The lidar of an outdoor robot stands on a round flange that rises through the deck. This part carries the flange above the electronics tray. The datum is the tray's top face on the lidar's axis.

- The flange's seat is 143 mm up. It is held by four M5 screws from above at x ±48, y ±29 mm.
- Two 4 mm dowels at x ±44 mm stick 2 mm out of the flange and set the lidar's heading.
- A plug 16 mm across hangs down at y = 20 mm, and its cable needs a loop below. The lidar's own screw is driven from below on the axis.
- The tray offers four M4 studs at x ±95, y ±30 mm, with nuts fitted from above.
- A sensor 44 × 40 × 20 mm stands on the tray underneath, centred at y = −15 mm.
- Free room: x ±108, y ±55 mm.
- Load: lidar and flange, 1.9 kg, and a push of 100 N, 140 mm above the seat.
- 60 a year.

The seat must be high and stiff, with open space beneath for a sensor and a cable loop. A hat section gives that from one sheet: two legs, a top and two feet, cut by laser and bent four times. A machined block or a welded stand would take more work.

The sheet is 3 mm 5052 aluminium and 90 mm wide. A sideways push of 100 N puts 50 N on each leg. With the feet taken as hinges, 50 × 143 / 135 mm³ = 53 MPa at the upper bend, against a yield of 193.

The legs stand 156 mm apart over their outer faces, and the feet turn outward, so a spanner reaches the stud nuts from above. The top takes four pressed-in M5 nuts, because nobody can hold a loose nut inside. Its 64 mm hole passes the plug and the lidar's screw. The dowel holes are 4.2 mm, which lets the dowels drop in and still sets the heading.

CAD program (CadQuery, mm):

```python
"""Lidar pedestal."""

import cadquery as cq

SIDES = (1, -1)
CLEAR = {3: 3.4, 4: 4.5, 5: 5.5, 6: 6.6, 8: 9, 10: 11}
CLINCH_HOLE = {4: 5.4, 5: 6.4, 6: 8.7, 8: 10.5}


def grid(x, y):
    return [(i * x, j * y) for i in SIDES for j in SIDES]


LIDAR_SCREWS = grid(48, 29)
LIDAR_DOWELS = [(-44, 0), (44, 0)]
LIDAR_WAY = 64
LIDAR_SEAT_Z = 390
FRAME_Z = 240
FRAME_T = 4
FRAME_TOP = FRAME_Z + FRAME_T
TRAY_T = 3
TRAY_TOP = FRAME_TOP + TRAY_T
PEDESTAL_X, PEDESTAL_W, PEDESTAL_T, PEDESTAL_FOOT, PEDESTAL_SCREWS = 78, 90, 3, 104, grid(95, 30)


def both(half):
    """A right half, listed upward, with its mirror image."""
    return list(half) + [(-x, y) for x, y in reversed(half)]


PEDESTAL_H = LIDAR_SEAT_Z - TRAY_TOP


def make_lidar_pedestal():
    t = PEDESTAL_T
    outer = both([(PEDESTAL_FOOT, t), (PEDESTAL_X, t), (PEDESTAL_X, PEDESTAL_H)])
    inner = both([(PEDESTAL_FOOT, 0), (PEDESTAL_X - t, 0), (PEDESTAL_X - t, PEDESTAL_H - t)])

    def corners(*heights):
        return lambda e: abs(e.Center().x) < PEDESTAL_FOOT - 1 and round(e.Center().z, 3) in heights

    return (
        cq.Workplane("XZ")
        .polyline(outer + inner[::-1])
        .close()
        .extrude(PEDESTAL_W / 2, both=True)
        # outsides of the bends, then their insides
        .edges("|Y")
        .filter(corners(0, PEDESTAL_H))
        .fillet(2 * t + 1)
        .edges("|Y")
        .filter(corners(t, PEDESTAL_H - t))
        .fillet(t + 1)
        .faces(">Z")
        .workplane(origin=(0, 0, PEDESTAL_H))
        .hole(LIDAR_WAY)
        .pushPoints(LIDAR_SCREWS)
        .hole(CLINCH_HOLE[5])
        .pushPoints(LIDAR_DOWELS)
        .hole(4.2)
        .pushPoints(PEDESTAL_SCREWS)
        .hole(CLEAR[4])
    )


result = make_lidar_pedestal()
```
